A plotter's tool head, weighing 15 N, runs along this 1,208 mm beam. Taking x from the beam's mid-plane, negative toward the head, and z from the cutting mat: a 15 mm miniature rail, 1,010 long with M3 screws every 40, seats at x −12.5, z 42. Its carriage is 32 high and reaches forward. A 15 mm belt at the same height runs out at x −36 and back at x −4; its idler enters the front end by up to 16 mm. Cables need a separate path. End plates take M5 screws at x 6 and 32.5, z 29.5 and 62.5. Buffer blocks take M4 screws 568.5 and 578.5 from mid-length, z 42; M5 sensors sit at ±486.5, z 54.5. A cable shelf screws on behind, with M3 screws 50, 210, 370 and 530 from mid-length toward the front end, z 37. The head's cable leaves behind through a 20 mm hole, 40 from mid-length toward the rear end, z 45. Room is x −41.5 to 44, z 5 to 76, but only from z 14 over the last 38 mm at each end, which cross the table's side ridges. We need 200 a year.

Rail, two belt runs and cables all lie along the beam, so an aluminium extrusion provides the channels in one section, 80 × 48 mm. The front is open from z 25 to 59, 1 mm clear of the carriage above and below. Behind a 4 mm web, a 2 mm divider keeps the returning belt off the cables.

The top and bottom walls, 3 mm thick, give 243,000 mm⁴ by themselves; 15 N at mid-length then sags the beam 0.03 mm. Corner ports take the end plates' M5 screws, so the ends need no welded flanges.

The rail needs a truer face than extrusion gives. A low pad and a rib under it are milled, and the rail lies on both. A notch 20 mm deep and 26 mm high in the web's front end makes room for the idler. Sensor holes pass through the rear wall and divider, so the sensors go in from behind.

The part in CadQuery (millimetres):

```python
"""Beam."""

import cadquery as cq

PITCH = {3: 0.5, 4: 0.7, 5: 0.8, 6: 1, 8: 1.25, 12: 1.75}
RIDGE_Y = 566
PORT_D = 4
PORT_SLIT = 1.8
GUIDE_M15 = dict(w=15, pitch=40)
BUFFER = (16, 16)
STOP_BLOCK_SCREWS = (18.5, 28.5)
SENSOR = (5, 25)
TONGUE_U = 38
BEAM_W, BEAM_Z, BEAM_WALL, BEAM_R, BEAM_L = 80, (22, 70), 3, 5, 2 * (RIDGE_Y + TONGUE_U)
WEB_X = (-12, -8)
BEAM_LIP = 59
Y_BELT_Z = 42
Y_SEAT_X = -12.5
Y_SHOULDER = (1.5, 3)
DIVIDER_X, IDLER_NOTCH = (10.5, 12.5), (20, 26, 5.5)  # the wall between belt and cables, and the idler's room in the web
BEAM_PORTS = [((x, z), turn) for x, turns in ((6, (90, -90)), (32.5, (135, -135))) for z, turn in zip((29.5, 62.5), turns)]
BEAM_PORT_DEEP, Y_RAIL_L, BEAM_CABLE = 17, 1010, (40, 45, 20)
Y_TRAVEL, Y_HOME = 932, (486.5, 54.5)  # between the buffers, 925 are used; a sensor switches just before each
TRAY_SCREWS = [-530, -370, -210, -50]
TRAY_SCREW_Z = 37
CARRIAGE_L = 136
Y_STOP = (Y_TRAVEL + CARRIAGE_L) / 2 + BUFFER[1]
BOTH = (-1, 1)


def patch(xs, zs):
    """A bar of the beam's length, between pairs of coordinates."""
    return (
        cq.Workplane("XZ", origin=(sum(xs) / 2, BEAM_L / 2, sum(zs) / 2))
        .rect(abs(xs[1] - xs[0]), abs(zs[1] - zs[0]))
        .extrude(BEAM_L)
    )


def about(middle, size):
    return middle - size / 2, middle + size / 2


def studs(x, points, d, length):
    """Cylinders along x, from points (y, z) at x."""
    return cq.Workplane("YZ", origin=(x, 0, 0)).pushPoints(points).circle(d / 2).extrude(length)


def screw_ports(body, ports, d):
    """Slit ports of an extrusion, at the core size of the thread."""
    end = cq.Workplane("XZ", origin=(0, BEAM_L / 2, 0))
    points = [at for at, _ in ports]
    body = body.union(end.pushPoints(points).circle(d).extrude(BEAM_L))
    body = body.cut(end.pushPoints(points).circle((d - PITCH[d]) / 2).extrude(BEAM_L))
    for (x, z), turn in ports:
        slit = (
            cq.Workplane("XZ", origin=(x, BEAM_L / 2, z))
            .transformed(rotate=(0, 0, turn))
            .center((d + 0.2) / 2, 0)
            .rect(d + 0.2, PORT_SLIT * d / PORT_D)
            .extrude(BEAM_L)
        )
        body = body.cut(slit)
    return body


def guide_holes(guide, length):
    count = int((length - 10) // guide["pitch"]) + 1
    return [(k - (count - 1) / 2) * guide["pitch"] for k in range(count)]


Y_SEAT_Z = about(Y_BELT_Z, GUIDE_M15["w"])


def beam_profile():
    """An open channel in front for the rail and the belt's working run; behind it a cell for the return run, and one for the cables."""
    half, (low, top) = BEAM_W / 2, BEAM_Z
    inside = (low + BEAM_WALL, top - BEAM_WALL)
    body = (
        patch((-half, half), BEAM_Z)
        .edges("|Y and >Z").fillet(BEAM_R)
        .edges("|Y and <Z").fillet(1)
        .cut(patch((BEAM_WALL - half, WEB_X[0]), inside).edges("|Y").fillet(2))
        .cut(patch((-half - 1, WEB_X[0] - 5), (low + BEAM_WALL, BEAM_LIP)))
        .cut(patch((WEB_X[1], half - BEAM_WALL), inside).edges("|Y").fillet(2))
        .union(patch((Y_SEAT_X, WEB_X[0]), Y_SEAT_Z))
        .union(patch((Y_SEAT_X - Y_SHOULDER[0], WEB_X[0]), (Y_SEAT_Z[0] - Y_SHOULDER[1], Y_SEAT_Z[0])))
        .union(patch(DIVIDER_X, BEAM_Z))
    )
    for (x, z), _ in BEAM_PORTS:
        xs = (x, half - BEAM_WALL) if x > half / 2 else (x - 3.5, DIVIDER_X[1])
        body = body.union(patch(xs, (z, inside[0] if z < Y_BELT_Z else inside[1])))
    return screw_ports(body, BEAM_PORTS, 5)


web, sensors = WEB_X[1] - Y_SEAT_X, [(s * Y_HOME[0], Y_HOME[1]) for s in BOTH]

idler_notch = (
    cq.Workplane("YZ", origin=(WEB_X[1], -BEAM_L / 2, Y_BELT_Z))
    .rect(2 * IDLER_NOTCH[0], IDLER_NOTCH[1])
    .extrude(-web - Y_SHOULDER[0])
    .edges("|X").fillet(IDLER_NOTCH[2])
)

beam = (
    beam_profile()
    .cut(idler_notch)
    .cut(studs(Y_SEAT_X, [(y, Y_BELT_Z) for y in guide_holes(GUIDE_M15, Y_RAIL_L)], 3, web))
    .cut(studs(Y_SEAT_X, [(s * (Y_STOP + y), Y_BELT_Z) for y in STOP_BLOCK_SCREWS for s in BOTH], 4, web))
    .cut(studs(Y_SEAT_X, sensors, SENSOR[0], web))
    .cut(studs(BEAM_W / 2, sensors, SENSOR[0] + 1, DIVIDER_X[0] - BEAM_W / 2))
    .cut(studs(BEAM_W / 2, [BEAM_CABLE[:2]], BEAM_CABLE[2], -BEAM_WALL))
    .cut(studs(BEAM_W / 2, [(y, TRAY_SCREW_Z) for y in TRAY_SCREWS], 3, -BEAM_WALL))
)
for end in BOTH:
    beam = beam.cut(
        cq.Workplane("XZ", origin=(0, end * BEAM_L / 2, 0))
        .pushPoints([at for at, _ in BEAM_PORTS])
        .circle(5 / 2)
        .extrude(end * BEAM_PORT_DEEP)
    )

result = beam
```
